- Catch wheel of a holding brake in a robot arm joint. When power fails, a pin rises beside the motor shaft and must stop this piece, whatever its angle.
- Shaft: 22 mm, and the piece turns freely on it. The joint is geared down 101 to 1 and may sag less than 1 degree before it is caught.
- Pin: axis 36 from the shaft's axis, 3 in diameter, with a collar 8 across and 2.5 high. Lowered, the collar clears the piece; the pin itself stays beside it.
- Two friction linings, 40 outside and 30 inside, clamp the piece from both faces and slip at 1.65 N m at most.
- Dry. 150 needed a year.

The pin has to find a gap quickly and then take a blow. Four arms mean at most 90 degrees of motor travel, which is 0.9 at the joint. I cut the star by laser from 1.5 mm hard spring steel strip and tumble it, since burrs would score the linings.

The arms end at radius 33.9. The collar reaches in to 32, so they overlap by 1.9, while the bare pin stays 0.6 clear when it is lowered.

Slip limits the force at the collar to 1.65 N m / 0.033 m = 50 N. An arm is 6 wide and about 12 long from the body: 600 N mm over a section of 9 mm3 gives 67 MPa. The rest is reserve for the impact, and 2 mm fillets ease the roots.

The body is 42 across, so the 40 linings rub on full metal. The bore of 22.2 runs free on the shaft.

The model, in CadQuery:

```python
"""Large brake star."""

from math import hypot
import cadquery as cq

STAR_T = 1.5
FACING = (40, 30, 0.5)

m = 4
tail_r = 11
star_r = 34

body = FACING[0] / 2 + 1
bar = (
    cq.Workplane("XY")
    .box(2 * star_r - 0.2, m + 2, STAR_T, centered=(True, True, False))
    .edges("|Z")
    .fillet(1)
)

result = (
    cq.Workplane("XY")
    .circle(body)
    .extrude(STAR_T)
    .union(bar)
    .union(bar.rotate((0, 0, 0), (0, 0, 1), 90))
    .edges("|Z")
    .filter(lambda e: abs(hypot(e.Center().x, e.Center().y) - body) < 0.01)
    .fillet(2)
    .cut(cq.Workplane("XY").circle(tail_r + 0.1).extrude(STAR_T))
)
```
